Grain dust and splashes must stay out of a greased ball bearing, while surplus grease pumped in during service must get out past the same seal. The part is carried by a stationary steel ring, 0.5 mm thick, with a 37 mm hole; its inner face, toward the balls, is the datum. It seals on a ground steel land of 33 mm diameter that turns at 500 rpm. A spinning steel disc faces it 2.97 mm outward from the datum, and that disc's rim, 43 mm inside, surrounds it. The bearing runs at -10 to 100 °C in lithium grease. Each bearing has two, so 200,000 are made a year.

Nitrile rubber stands the grease and the temperature. It is compression moulded directly onto the steel ring, so no separate fixing is needed. The rubber lines the 37 mm hole and laps 1.5 mm over the outer face, 0.8 mm thick, to give the bond some area.

From there the lip leans outward to the land. Dirt pressing from outside pushes it onto the steel; grease pressing from inside lifts it and escapes. One lip thus does both jobs.

Its free bore is 32.5 mm, so the land stretches it by 0.5 mm, about 1.5 percent. That keeps contact with little drag. The rubbing edge is 0.5 mm wide. The tip ends 2.1 mm from the datum, which leaves 0.87 mm to the spinning disc.

The model, in CadQuery:

```python
"""Seal lip. Rubber round the carrier's inner edge, with a lip that leans outward onto the inner ring."""

import cadquery as cq

LAND_D = 33
SHEET_T = 0.5
CARRIER_HOLE = 37
LIP_BORE, LIP_T, LIP_REACH, LIP_LAND, LIP_LAP = LAND_D - 0.5, 0.8, 2.1, 0.5, 1.5

edge, tip = CARRIER_HOLE / 2, LIP_BORE / 2
lip = (
    cq.Workplane("XZ")
    .polyline([
        (edge + LIP_LAP, SHEET_T),
        (edge + LIP_LAP, SHEET_T + LIP_T),
        (edge - LIP_T, SHEET_T + LIP_T),
        (tip + LIP_T / 2, LIP_REACH),
        (tip, LIP_REACH),
        (tip, LIP_REACH - LIP_LAND),
        (edge - LIP_T, 0),
        (edge, 0),
        (edge, SHEET_T),
    ])
    .close()
    .revolve(360, (0, 0, 0), (0, 1, 0))
)

result = lip
```
